Two ball bearings with a 35 mm bore carry the wheel spindle of a small tracked robot in a hub, and this piece stands between their inner rings, so that the force of pressing the spindle in, up to 1.2 kN, reaches a support under the far ring without passing through the balls. The hub's two bearing shoulders are 19 mm apart, give or take the hub's own tolerance, with a 43 mm bore between them; the inner rings are 38.8 mm across at their faces, nothing beyond that may be touched, and the spindle measures 35.01 mm with a 0.5 mm chamfer on its leading edge. The piece lies loose until the spindle arrives, then turns with it at up to 106 rpm in a sealed, greased space; 120 a year.

This is a sleeve that touches only the inner rings and finds the spindle by itself. It is turned from 6061-T6 bar.

The ends are 38.5 mm outside, just within the 38.8 mm rings. After 0.3 mm chamfers each end bears on about 127 mm², so 1.2 kN gives 9.4 MPa, which aluminium carries easily. The bore of 35.1 mm slides over the spindle.

A plain 38.5 mm sleeve could drop 2.25 mm off centre in the hub, and the spindle would strike its end. The middle is therefore 42 mm across, which keeps it within 0.5 mm of centre. The chamfers on spindle and bore take up about 0.85 mm, so it lines up as the spindle enters.

The length is nominally 19 mm. Each spacer is faced to match its own hub within 0.02 mm, so that it does not preload the bearings.

CAD program (build123d, mm):

```python
"""Spindle spacer."""

from dataclasses import dataclass
from functools import cache
from build123d import *

LEAD_IN = 0.5  # chamfer on seats, spigots and shaft ends
DRILL_POINT = 0.3  # height of a 118 degree point over the drill's diameter


def revolved(points):
    """The solid that an outline of (radius, z) sweeps about z."""
    return Solid.revolve(Face(Wire.make_polygon([(r, 0, z) for r, z in points])), 360, Axis.Z)


def drill(holes):
    """Cuts lists of holes from the part that is being built."""
    for h in holes:
        r = h.d / 2
        if h.recess:
            mouth = [(h.recess[0] / 2, 0), (h.recess[0] / 2, h.recess[1]), (r, h.recess[1])]
        else:
            mouth = [(h.sink / 2, 0), (r, h.sink / 2 - r)] if h.sink else [(r, 0)]
        if h.through or h.kind in ("bore", "recess"):
            floor = [(r, h.depth), (0, h.depth)]
        else:
            pilot = [(h.drill / 2, h.depth), (h.drill / 2, h.drill_depth)] if h.pitch else []
            floor = [(r, h.depth), *pilot, (0, h.drill_depth + DRILL_POINT * h.drill)]
        cutter = revolved([(0, -0.3), (mouth[0][0], -0.3), *mouth, *floor])
        add([frame(p, h.along) * cutter for p in h.points], mode=Mode.SUBTRACT)


@dataclass(frozen=True)
class Turned:
    """A round form along z from start. outer and inner: (diameter, z at which it ends); grooves: (diameter, z, width)."""
    start: float
    outer: list
    inner: list = ()
    grooves: list = ()
    edge: float = LEAD_IN
    cones: tuple = ()  # the steps of outer that taper from the diameter before
    reliefs: list = ()  # grooves in the bore

    @property
    def end(self):
        return self.outer[-1][1]

    def side(self, steps):
        """Corner points of the outside or the bore, from start to end, with the outer corners chamfered."""
        way, points = 1 if steps is self.outer else -1, []
        cones = self.cones if way > 0 else ()
        for k, (d, z1) in enumerate(steps):
            if k in cones:
                points.append((d / 2, z1))
                continue
            z0 = steps[k - 1][1] if k else self.start
            for z, n, toward in ((z0, k - 1, 1), (z1, k + 1, -1)):
                rise = way * (d - steps[n][0]) / 2 if 0 <= n < len(steps) else d
                c = min(self.edge, rise / 2, (z1 - z0) / 3) if d and n not in cones else 0
                points += [(d / 2 - way * c, z), (d / 2, z + toward * c)][::toward] if c > 0 else [(d / 2, z)]
        return points


def turn(form):
    """Adds a turned form to the part that is being built."""
    bore = form.side(form.inner or [(0, form.end)])
    add(revolved(form.side(form.outer) + bore[::-1]))
    for d, z, width in form.grooves:
        add(revolved([(d / 2, z), (d, z), (d, z + width), (d / 2, z + width)]), mode=Mode.SUBTRACT)
    for d, z, width in form.reliefs:
        add(revolved([(0, z), (d / 2, z), (d / 2, z + width), (0, z + width)]), mode=Mode.SUBTRACT)


def frame(origin, z_dir, x_dir=None):
    return Location(Plane(origin, x_dir=x_dir, z_dir=z_dir))


BEARING_3807 = (35, 47, 10)
PRESS = 0.02
SPACER_END = 3  # length of a bearing spacer's thin ends


def spacer_for(housing, bore, end_d, belly, edge):
    (_, start), (_, end), _ = housing.inner
    return Turned(start, [(end_d, start + SPACER_END), (belly, end - SPACER_END), (end_d, end)], [(bore, end)], edge=edge)


HUB_SPIGOT, HUB_FLANGE_T, HUB_END = -4, 8, 38
INNER_BEARING_AT = -3
OUTER_BEARING_AT = 26
HUB = Turned(HUB_SPIGOT, [(53.9, 0), (96, HUB_FLANGE_T), (55, HUB_END)], [(47 - PRESS, INNER_BEARING_AT + BEARING_3807[2]), (43, OUTER_BEARING_AT), (47 - PRESS, HUB_END)])
SPINDLE_SPACER = spacer_for(HUB, bore=35.1, end_d=38.5, belly=42, edge=0.3)


def turned(form, holes=()):
    """A piece that is a turned form with holes."""
    with BuildPart() as piece:
        turn(form)
        drill(holes)
    return piece.part


@cache
def make_spindle_spacer():
    return turned(SPINDLE_SPACER)


result = make_spindle_spacer()
```
